This upright holds a boring machine's adjustable table and air clamp; two drills pass through it. 300 a year, for dusty shops.

Millimetres; H is height above its foot, D is depth forward from the bed plate.

- Bed plate, 286×184: M8 threads at H23 and H160, 8 mm dowels at H8, all 122 off centre; two 28 mm rods, 75 off centre at H157, need retaining.
- Drill turrets, 109×54, centred at H285; retracted tips reach D33.3, and boards must stop beyond.
- Table slide: 60° dovetail, 82 at its root, 16 deep; lower end rises to H31. Its M12 screw, at D52, hangs from a 46×24 nut at H122; its 57 mm knob rises to H18.
- Clamp bracket: two M10 bolts, 58 apart, set from H438 to H532; tongue 9.9 wide, 6.5 deep. Its top is 32 above the bolts; the clamp's 6 mm air hose lies there and passes back through one bolt slot.
- Hood: M5 side screws at D14, H214 and H352.
- Clamping: 1,933 N at D101, lifting bracket, pressing table.

The clamp pushes its bracket up and the table down, so one grey-iron sand casting closes that force and gives window, ribs and dovetail together. It is milled where parts seat.

The force acts 79 mm from the legs' centroid: 153 N·m on 200,000 mm⁴, plus the direct pull, is about 11 MPa. The pockets open at the back, 23 mm deep, and leave a 12 mm front wall. Most metal thus lies on the side in tension, where iron is weaker.

At 35 mm thick, the column has its front 1.7 mm ahead of the retracted drills, but by itself it stops only a board that reaches a leg: one narrower than the 188 mm window could pass between the legs and meet the drills. Each leg therefore has two M5 threads through its front wall, 110 off centre at H255 and H325, for a 4 mm plywood plate, 240 wide, across the window from H245 to H335. The threads raise the legs' 11 MPa to about 12, and to some 36 at their edges, where grey iron bears 150 or more. The plate stops boards 5.7 mm ahead of the drills. With its face grain across the window, a 100 N push at its middle bends it about 2.4 mm (100 × 188³ / (48 × 12,000 × 480)), which leaves 3.3. Its M5×12 screws must be countersunk, as the table's edge passes 3 mm in front of it. The drills bore through it and lose 4 mm of depth; the depth stop must end their stroke within 44 mm, before the chucks strike the plate. Plate and screws are separate pieces, asked of the machine's designer; the machine must not run without them. The window, 188 mm wide, clears the turrets. The way is 167 mm high, so 136 mm stays engaged at the top setting. The nut sits in a 3 mm pocket whose lower ledge takes the pull, not its screws. A 64 mm recess admits the knob. Slots 11 mm wide take the bracket's bolts, with a groove for its tongue between them. The back is solid over the rods' ends.

The model, in CadQuery:

```python
"""Column. Its foot is at z = 0 and its back at x = 0, with the front toward -x; sizes named _Z are heights from the floor, STAND_H below the foot."""

from math import radians, sin, tan

import cadquery as cq

BOTH = (-1, 1)
PITCH = {4: 0.7, 5: 0.8, 6: 1, 8: 1.25, 10: 1.5, 12: 1.75, 14: 2}
CLEAR = {4: 4.5, 5: 5.5, 6: 6.6, 8: 9, 10: 11, 14: 14.5}
PLAY = 0.05
DRAFT = 2
DRILL_POINT, TAP_LEAD = 0.3, 2  # diameters that a drill's point is long; pitches drilled under a tap
OUTER_DRAFT = 1
CAST_R = 3
ROOT_R = 2
STOCK = 2.5
LARGE_STOCK = 4
STAND_H = 608
BED_W = 286
END_H = 184
COLUMN_T, COLUMN_H, COLUMN_SHOULDER, CAST_SHOULDER, SHOULDER_R, COLUMN_TOP_W = 35, 599, 422, 412, 40, 174
POCKET_DEPTH, RIM, CROSS_RIB, POCKET_TOP = 23, 8, (423, 436), 588
WINDOW_W, WINDOW_SILL, WINDOW_TOP, WINDOW_R = 188, 190, 361, 15
SLOT_Y, SLOT_TRAVEL, SLOT_BAR_W, GROOVE_W, GROOVE_DEPTH = 29, 130, 31, 10, 4
WINDOW_RIM, HAUNCH_Y, POCKET_R = 10, (82, 91), CAST_R + 1.5  # the window's rims lean inward to meet the cross rib
LEAN_RIB_Y, LEAN_RIB_SUNK, LEAN_RIB_W, LEAN_RIB_FOOT = (83, 64), (1, 14), (6.6, 5.2), 14  # at its lower and upper end; at its root and crest
MIDDLE_POCKETS, FOOT_POCKET_Y, FOOT_POCKET_H = ((64, (46, 104)), (100, (144, END_H - RIM))), (42, 108), (38, 136)
KNOB_RECESS = 64, 24, 15, 8  # width, height, depth, corners
COLUMN_BOLT_Y, COLUMN_BOLT_H, COLUMN_PIN_H, COLUMN_SINK = 122, (23, 160), 8, (15, 14)
WAY_PAD_W, WAY_PAD_T, WAY_H, WAY_ROOT_W, WAY_DEPTH, WAY_CHANNEL_W = 144, 3, 167, 82, 16, 50  # the dovetail lies inside the slide
FLANK = tan(radians(30))
SLIDE_H = 210
SLIDE_CHANNEL_W = 48
WAY_GAP = 0.5
BLOCK_H = 24
BLOCK_BOLT_Y = 15
BLOCK_TAP = 13
LEDGE, LEDGE_R = 3, 5  # the nut is let in, and bears the clamp's force on a ledge
LIFT_COLLAR_L = 10
THRUST_H = 57
TABLE_UP = 32
TABLE_Z = 844
TABLE_PAD_T = 27
SLIDE_Z = TABLE_Z - TABLE_PAD_T - SLIDE_H
THRUST_Z = SLIDE_Z + THRUST_H
LIFT_NUT_Z = THRUST_Z + BLOCK_H + LIFT_COLLAR_L + TABLE_UP + PLAY
BRACKET_Z = 1050
BRACKET_H = 50
BRACKET_BOLT_H = 18
CLAMP_DOWN, CLAMP_UP, TONGUE_H = 22, 72, 6.5  # the hose lies on the bracket and takes the top of one slot
GUARD_SCREW_X = -14
GUARD_SCREW_Z = (822, 960)
STOP_TAP_Y, STOP_TAP_H = 110, (255, 325)  # for the plywood plate that stops narrow boards at the window


def across(x):
    return cq.Workplane("YZ", origin=(x, 0, 0))


def plan(z):
    return cq.Workplane("XY", origin=(0, 0, z))


def centred(width, middle=0):
    return middle - width / 2, middle + width / 2


def oblong(us, vs, r=0):
    return [(us[0], vs[0], r), (us[1], vs[0], r), (us[1], vs[1], r), (us[0], vs[1], r)]


def symmetric(half):
    return [*half, *[(-u, *rest) for u, *rest in reversed(half)]]


def dovetail(mouth, depth):
    return symmetric([(mouth / 2, 0), (mouth / 2 + depth * FLANK, -depth)])


def outline(path, points):
    """A closed profile through corners (u, v) or (u, v, radius)."""
    for i, (u, v, *rest) in enumerate(points):
        r = rest[0] if rest else 0
        at = cq.Vector(u, v)
        before, after = [(cq.Vector(*points[j][:2]) - at).normalized() for j in (i - 1, (i + 1) % len(points))]
        half = before.getAngle(after) / 2
        start = at + before * (r / tan(half))
        path = path.lineTo(start.x, start.y) if i else path.moveTo(start.x, start.y)
        if r:
            middle = at + (before + after).normalized() * (r / sin(half) - r)
            end = at + after * (r / tan(half))
            path = path.threePointArc((middle.x, middle.y), (end.x, end.y))
    return path.close()


def slot(plane, u, vs, width):
    """A round-ended slot along v, from end to end."""
    return plane.center(u, sum(vs) / 2).slot2D(vs[1] - vs[0], width, 90)


def block(xs, ys, zs):
    middle = tuple(sum(ends) / 2 for ends in (xs, ys, zs))
    return cq.Workplane("XY", origin=middle).box(*(abs(b - a) for a, b in (xs, ys, zs)))


def core_d(d):
    return round(d - PITCH[d] + 0.01, 1)


def tapped(at, d, depth):
    """A blind thread toward the rear, with the drilled hole under it."""
    core, drilled = core_d(d), depth + TAP_LEAD * PITCH[d]
    profile = [(0, 0), (0, d / 2), (depth, d / 2), (depth, core / 2), (drilled, core / 2), (drilled + DRILL_POINT * core, 0)]
    return cq.Workplane("XY", origin=at).polyline(profile).close().revolve(360, (0, 0, 0), (1, 0, 0))


def drafted(plane, points, length, taper=OUTER_DRAFT):
    """A cast form that narrows away from the plane."""
    return outline(plane, points).extrude(length, taper=taper)


def pocket(plane, points, depth):
    return drafted(plane, points, depth, DRAFT).faces("<X").edges().fillet(CAST_R)


def blend_at(body, at, r=ROOT_R):
    """Fillets the edge next to the place."""
    place = cq.Vertex.makeVertex(*at)
    edge = min(body.edges().vals(), key=lambda e: e.distance(place))
    return body.newObject([edge]).fillet(r)


def column_edge(z):
    """Half the width of the column's tapered top."""
    return BED_W / 2 - (BED_W - COLUMN_TOP_W) / 2 * (z - COLUMN_SHOULDER) / (COLUMN_H - COLUMN_SHOULDER)


way_face = -COLUMN_T - WAY_PAD_T
column_bolts = [(s * COLUMN_BOLT_Y, z) for s in BOTH for z in COLUMN_BOLT_H]
guard_taps = [(GUARD_SCREW_X, z - STAND_H) for z in GUARD_SCREW_Z]
stop_taps = [(s * STOP_TAP_Y, z) for s in BOTH for z in STOP_TAP_H]
column_side = [(BED_W / 2, -1), (BED_W / 2, COLUMN_SHOULDER, SHOULDER_R), (COLUMN_TOP_W / 2, COLUMN_H)]
column_pins = [(s * COLUMN_BOLT_Y, COLUMN_PIN_H) for s in BOTH]
knob_recess = oblong(centred(KNOB_RECESS[0]), centred(2 * KNOB_RECESS[1]), KNOB_RECESS[3])
height_nut_taps = [(way_face + LEDGE, s * BLOCK_BOLT_Y, LIFT_NUT_Z - STAND_H) for s in BOTH]
nut_pocket_ends, nut_relief_ends = (centred(BLOCK_H + WAY_GAP + more, LIFT_NUT_Z - STAND_H + WAY_GAP / 2) for more in (0, 2 * LEDGE_R))
nut_pocket, ledge_relief_ys = oblong(centred(SLIDE_CHANNEL_W), nut_pocket_ends, LEDGE_R), centred(SLIDE_CHANNEL_W - 2 * LEDGE_R)
slot_ends = centred(SLOT_TRAVEL + 10, BRACKET_Z + BRACKET_BOLT_H - STAND_H - CLAMP_DOWN + SLOT_TRAVEL / 2)
groove_ends = WINDOW_TOP - GROOVE_W, BRACKET_Z + BRACKET_H + CLAMP_UP - STAND_H


def column_casting():
    edge, frame, face = BED_W / 2, WINDOW_W / 2 + WINDOW_RIM, -COLUMN_T - LARGE_STOCK
    (low, high), (bar_in, bar_out) = CROSS_RIB, centred(SLOT_BAR_W, SLOT_Y)
    depth, floor = -POCKET_DEPTH - LARGE_STOCK, POCKET_DEPTH + 0.2
    slab = symmetric([(column_edge(CAST_SHOULDER), 0), (column_edge(CAST_SHOULDER), CAST_SHOULDER), (COLUMN_TOP_W / 2, COLUMN_H, 6)])
    window = symmetric([(WINDOW_W / 2, WINDOW_SILL, 5), (WINDOW_W / 2, WINDOW_TOP, WINDOW_R)])
    front_half, rear_half = [  # the mould parts at the pockets' floor
        drafted(across(-POCKET_DEPTH), slab, x + POCKET_DEPTH).cut(drafted(across(-POCKET_DEPTH), window, x + POCKET_DEPTH, -OUTER_DRAFT))
        for x in (face, LARGE_STOCK)
    ]
    casting = front_half.union(rear_half)
    # Stock for the dovetail way
    way_w = WAY_ROOT_W + 2 * (WAY_DEPTH * FLANK + STOCK)
    casting = casting.union(drafted(across(face), oblong(centred(way_w), (0.3, WAY_H + STOCK)), -WAY_PAD_T - WAY_DEPTH))
    # Pockets and ribs in the back
    pockets = [oblong((-bar_in, bar_in), (high, POCKET_TOP)), symmetric([(frame - RIM, WINDOW_TOP + RIM), (HAUNCH_Y[0], low)]), *[oblong(centred(w), zs) for w, zs in MIDDLE_POCKETS]]
    (inner, outer), (ledge, roof), (root, crest) = FOOT_POCKET_Y, FOOT_POCKET_H, LEAN_RIB_W
    upper = [(bar_out, high), (column_edge(high) - RIM, high), (column_edge(POCKET_TOP) - RIM, POCKET_TOP), (bar_out, POCKET_TOP)]
    leg = [(frame, WINDOW_SILL), (edge - RIM, WINDOW_SILL), (edge - RIM, low), (HAUNCH_Y[1], low), (frame, WINDOW_TOP + RIM)]
    foot = [(inner, RIM), (outer, RIM), (outer, ledge), (edge - RIM, ledge), (edge - RIM, roof), (inner, roof)]
    for s in BOTH:
        pockets += [[(s * y, z) for y, z in points][::s] for points in (upper, leg, foot)]
    for points in pockets:
        casting = casting.cut(pocket(across(LARGE_STOCK), [(y, z, POCKET_R) for y, z, *_ in points], depth))
    toe = [(LEAN_RIB_FOOT / 2, floor + 0.8), (LEAN_RIB_FOOT / 2, floor), (root / 2, floor, CAST_R)]
    for s in BOTH:
        ends = zip(LEAN_RIB_Y, (high - ROOT_R, POCKET_TOP + ROOT_R), LEAN_RIB_SUNK)
        sections = [
            outline(plan(z), [(-x, s * y + v, *r) for v, x, *r in symmetric([*toe, (crest / 2, sunk, ROOT_R)])]).val()
            for y, z, sunk in ends
        ]
        casting = casting.union(cq.Workplane(obj=cq.Solid.makeLoft(sections)))
        casting = blend_at(casting, (-POCKET_DEPTH / 2, s * LEAN_RIB_Y[0] + CAST_R, high))
    return casting


front = way_face - WAY_DEPTH
# what the mill leaves: the slab, the pad and its dovetail
milled = (
    outline(across(-COLUMN_T), symmetric(column_side)).extrude(COLUMN_T)
    .union(block((way_face, -COLUMN_T), centred(WAY_PAD_W), (0, END_H)))
    .union(outline(plan(0), [(way_face + x, y) for y, x in dovetail(WAY_ROOT_W, WAY_DEPTH)]).extrude(WAY_H))
)
column = column_casting().intersect(milled)

# Slots and tongue groove for the clamp bracket
for s in BOTH:
    column = column.cut(slot(across(0), s * SLOT_Y, slot_ends, CLEAR[10]).extrude(-COLUMN_T))
column = column.cut(block((-COLUMN_T, GROOVE_DEPTH - COLUMN_T), centred(GROOVE_W), (WINDOW_TOP - 1, COLUMN_H)))
column = column.cut(slot(across(-COLUMN_T), 0, groove_ends, GROOVE_W).extrude(TONGUE_H + WAY_GAP))  # its deep part ends before the bracket nips the hose

# Channel for the height screw, pocket for its nut and recess for its knob
column = column.cut(block((front, way_face), centred(WAY_CHANNEL_W), (0, WAY_H)))
column = column.cut(outline(across(way_face), nut_pocket).extrude(LEDGE))
for y in ledge_relief_ys:
    column = column.cut(slot(across(way_face), y, nut_relief_ends, 2 * LEDGE_R).extrude(LEDGE))
column = column.cut(outline(across(front), knob_recess).extrude(KNOB_RECESS[2] - COLUMN_T - front))

# Screws and dowels
for at in height_nut_taps:
    column = column.cut(tapped(at, 6, BLOCK_TAP))
sink_d, sink_depth = COLUMN_SINK
column = (
    column.cut(across(0).pushPoints(column_bolts).circle(CLEAR[8] / 2).extrude(-COLUMN_T))
    .cut(across(-COLUMN_T).pushPoints(column_bolts).circle(sink_d / 2).extrude(sink_depth))
    .cut(across(0).pushPoints(column_pins).circle(8 / 2).extrude(-COLUMN_T))
)
for s in BOTH:
    side = cq.Workplane("XZ", origin=(0, s * BED_W / 2, 0))
    column = column.cut(side.pushPoints(guard_taps).circle(5 / 2).extrude(s * (RIM + 2)))
column = column.cut(across(-COLUMN_T).pushPoints(stop_taps).circle(5 / 2).extrude(COLUMN_T - POCKET_DEPTH + 2))  # through to the legs' pockets

result = column
```
